Carries the moving end of a drag chain beside a slide's carriage. Datum: the floor of a pocket in the carriage's top (z = 0), the carriage's centre line (x = 0) and the middle between the two fixing threads (y = 0).

- Fixing: M4 threads at x = 62, y = ±20
- Pocket: from x = 49 to the carriage's side at 69, y = ±32, 5 deep; a tooling plate lies partly over it
- Chain end: flat floor 50 wide centred at x = 110.5, resting at z = 17, with M4 screws at x = 96.5 and 124.5, y = 1
- The chain's lower run passes beneath, its top at z = -25
- Load: 30 N down and 30 N along the travel, reversing
- 300 a year, used indoors and dry

The chain sits higher than the pocket and well outside the carriage, so the bracket is a step: foot, upright web, shelf and a skirt at the outer edge. One strip of 2 mm S355, 60 wide, makes it with three bends. It is powder coated.

The foot is 2 thick and M4 button heads add 2.2, so both stay under the tooling plate. The web rises at x = 71, just outside the carriage's side. The shelf's top is at 17 and the bracket reaches to 137, past the chain's outer edge at 135.5. The flat ends at 133, where the bend begins, so the outermost 2.5 of the chain's floor lies over the round; both screws sit on the flat.

The worst section is the foot through its screw holes: 30 N × 48.5 mm on 51 × 2 mm, or 34 mm³, gives about 43 MPa. Strength is ample, but the shelf can still tremble: with foot, web and shelf all bending, 30 N lowers the chain's middle by 30 × (48.5³ / 3 + 38.5² × 15) / (210 000 × 40), or about 0.2 mm, which the chain's joints take up. The 22 mm skirt runs across the bracket's reach and doesn't lessen this dip; it keeps the shelf's free edge straight along the travel. It ends at z = -5, 20 above the lower run. Clinch nuts under the shelf let the chain be screwed down from above.

The model, in CadQuery:

```python
"""Chain bracket. A foot sunk into the carriage, a shelf for the chain's moving end, and a skirt that stiffens its free edge.

The solid's y = 0 is the strip's near edge, at y = -30 from the brief's datum; x and z are the brief's."""

import cadquery as cq

SIDES = (-1, 1)
CLEARANCE = {3: 3.4, 4: 4.5, 5: 5.5, 6: 6.6, 8: 9}  # ISO 273, medium
RAIL_Z = 22.5
BLOCK_H = 24
CARRIAGE_Y, CARRIAGE_Z = 342, RAIL_Z + BLOCK_H
SHEET_T, SHEET_CORNER = 1.5, 2
TRAY_Z = 5
LINK_H = 25
CHAIN_X, CHAIN_RISE = 110.5, 67
CHAIN_Z = TRAY_Z + SHEET_T + LINK_H / 2
MOVING_PIN_Y = CARRIAGE_Y + 197
ANCHOR_HOLES = [(-14, -24), (0, -17), (14, -24)]
MOVING_SCREWS = ANCHOR_HOLES[::2]
CLINCH_HOLE = 5.4
BRACKET_Y, BRACKET_L, BRACKET_T = 142, 60, 2
BRACKET_FOOT_X, BRACKET_WEB_X = 51, 71
BRACKET_OUT_X, BRACKET_SKIRT = 137, 22
POCKET_Z = 10
BRACKET_RISE = CHAIN_Z + CHAIN_RISE - LINK_H / 2 - CARRIAGE_Z - POCKET_Z
BRACKET_SCREWS = [(62, BRACKET_Y + BRACKET_L / 2 + s * 20) for s in SIDES]
BRACKET_NUTS = [(CHAIN_X + x, MOVING_PIN_Y - CARRIAGE_Y + y) for x, y in MOVING_SCREWS]

BRACKET_PATH = [(BRACKET_FOOT_X, 0), (BRACKET_WEB_X + BRACKET_T, 0), (BRACKET_WEB_X + BRACKET_T, BRACKET_RISE - BRACKET_T),
                (BRACKET_OUT_X - BRACKET_T, BRACKET_RISE - BRACKET_T), (BRACKET_OUT_X - BRACKET_T, BRACKET_RISE - BRACKET_SKIRT)]
BRACKET_BACK = [(BRACKET_FOOT_X, BRACKET_T), (BRACKET_WEB_X, BRACKET_T), (BRACKET_WEB_X, BRACKET_RISE),
                (BRACKET_OUT_X, BRACKET_RISE), (BRACKET_OUT_X, BRACKET_RISE - BRACKET_SKIRT)]

# inside and outside corner of each bend
BENDS = [(BRACKET_BACK[1], BRACKET_PATH[1]), (BRACKET_PATH[2], BRACKET_BACK[2]), (BRACKET_PATH[3], BRACKET_BACK[3])]

bracket = cq.Workplane("XZ").polyline(BRACKET_PATH + BRACKET_BACK[::-1]).close().extrude(-BRACKET_L)
for inside, outside in BENDS:
    for (x, z), radius in ((inside, BRACKET_T), (outside, 2 * BRACKET_T)):
        bracket = bracket.edges(cq.selectors.NearestToPointSelector((x, BRACKET_L / 2, z))).fillet(radius)

# free corners of the skirt and the foot
bracket = bracket.faces("<Z").edges("|X").add(bracket.faces("<X").edges("|Z")).fillet(SHEET_CORNER)

bracket = (
    bracket.copyWorkplane(cq.Workplane("XY", origin=(0, 0, BRACKET_RISE)))
    .pushPoints([(x, y - BRACKET_Y) for x, y in BRACKET_SCREWS])
    .hole(CLEARANCE[4])
    .copyWorkplane(cq.Workplane("XY", origin=(0, 0, BRACKET_RISE)))
    .pushPoints([(x, y - BRACKET_Y) for x, y in BRACKET_NUTS])
    .hole(CLINCH_HOLE)
)

result = bracket
```
